The upper end of a covered ball-screw lift must be closed, so that grease from the tail bearing stays in and does not reach the wafers handled nearby. Measured from the screw's axis, y across and z outwards, the end block has an open 13 mm bearing bore on the axis, and the lift's cover ends flush with it, 58 mm wide with its top at z 25; a solid top block, 76 mm wide, is drawn onto the end block by four M4 screws at y ±17, z -10 and 8, and the closing part lies between the two. Wafers pass in front, so nothing may stand out beyond z 41, and the host's wall is at z -31. It bears only the clamping of those screws, at 20 to 25 °C, and 60 are needed a year.

Nothing here asks for more than a flat sheet: the part is clamped between two solid blocks and only has to cover a bore and the end of the cover. I cut it by laser from 3 mm aluminium 5052, which needs no tool.

It is 76 mm wide, flush with the top block, and runs from z -27 to 40. That covers the end of the lift's cover, clears the host's wall by 4 mm and stays clear of the wafers. The corners have a 1 mm radius.

Four 4.5 mm holes pass the M4 screws. They need no close fit, because the plate locates nothing.

The part in FreeCAD (millimetres):

```python
"""End plate."""

import FreeCAD as App
import Part
from FreeCAD import Vector

CLEARANCE = {2.5: 2.9, 3: 3.4, 4: 4.5, 5: 5.5, 6: 6.6}
SHEET_CORNER = 1
END_PLATE_T, END_PLATE_W, END_PLATE_Z = 3, 76, (-27, 40)
TOP_SCREWS = [(y, z) for y in (-17, 17) for z in (-10, 8)]

bottom, top = END_PLATE_Z
plate = Part.makeBox(
    END_PLATE_T, END_PLATE_W, top - bottom, Vector(-END_PLATE_T, -END_PLATE_W / 2, bottom)
)
corners = [e for e in plate.Edges if abs(e.BoundBox.XLength - END_PLATE_T) < 0.01]
plate = plate.makeFillet(SHEET_CORNER, corners)

holes = [
    Part.makeCylinder(CLEARANCE[4] / 2, END_PLATE_T + 2, Vector(-END_PLATE_T - 1, y, z), Vector(1, 0, 0))
    for y, z in TOP_SCREWS
]
result = plate.cut(holes)
Part.show(result)
```
